Needed: the rail that closes the foot of a bird cage's front wall, just above a wire floor that slides out forward beneath it. Heights are from the rail's top face, lengths from its middle.

- It is welded between two 10 mm square posts, 590 mm apart inside.
- Two 10 mm square door uprights stand on it, centred at -116 and +116 mm.
- 37 wires of 2 mm enter 4 mm deep from above, at 14.7 mm pitch: 15 about the middle, 11 about each of -208 and +208 mm. They lie 2.2 mm forward of mid-depth.
- The sliding floor's top is 18 mm below the rail's top face. The gap between them must let it slide but stay under 13 mm.
- It carries only the light weight of the wall. Coated 80 µm.
- 20,000 a year.

The gap underneath settles the height. With 18 mm down to the sliding floor, the rail must be more than 5 mm deep to keep birds in. A 10 mm square tube leaves 8 mm, which is safe for the birds and free for the floor, and it matches the posts and door uprights.

The ends are cut square at 590 mm, because they butt against the posts' sides and are closed by them.

The 37 holes are 2.3 mm, so 2 mm wires slip in with 0.3 mm of play, and they pierce the top wall only. The underside, beneath which the floor slides, stays plain. The row leaves the places of the two door uprights free: the nearest wires are at 102.9 and 134.5 mm.

It is S235 tube with a 1 mm wall, sawn and CNC drilled.

CAD program (CadQuery, mm):

```python
"""Floor rail, along x, with the origin in the tube's middle. Its top face is at y = +5, and its front looks toward +z."""

import cadquery as cq

TUBE = 10
TUBE_WALL, TUBE_R = 1, 1.5
WIRE, CROSS, PITCH = 2, 3, 14.7  # mesh wire, cross wire (rib), spacing of mesh wires
SINK = 0.3  # crossing wires sink into each other as they are resistance welded
REST = (WIRE + CROSS) / 2  # a wire that only lies on a rib
LAYER = REST - SINK  # ribs lie in the middle of a frame, the wires so far off it
WIRE_HOLE = 2.3
CAGE_W = 610
INNER_W = CAGE_W - 2 * TUBE
DOORWAY_WIRES = 15
BAY_WIRES = 11
DOORWAY_W = 222
BAY_W = (INNER_W - DOORWAY_W) / 2 - TUBE
BAY_X = (INNER_W - BAY_W) / 2


def spaced(count, pitch=PITCH):
    return [(k - (count - 1) / 2) * pitch for k in range(count)]


FRONT_WIRES = spaced(DOORWAY_WIRES) + [bay + x for bay in (-BAY_X, BAY_X) for x in spaced(BAY_WIRES)]
length = INNER_W
size = TUBE

bore = (
    cq.Workplane("XY")
    .box(length, size - 2 * TUBE_WALL, size - 2 * TUBE_WALL)
    .edges("|X")
    .fillet(TUBE_R - TUBE_WALL)
)
holes = (
    cq.Workplane("XZ", origin=(0, size / 2, 0))
    .pushPoints([(x, LAYER) for x in FRONT_WIRES])
    .circle(WIRE_HOLE / 2)
    .extrude(size / 2)
)

result = (
    cq.Workplane("XY")
    .box(length, size, size)
    .edges("|X")
    .fillet(TUBE_R)
    .cut(bore)
    .cut(holes)
)
```
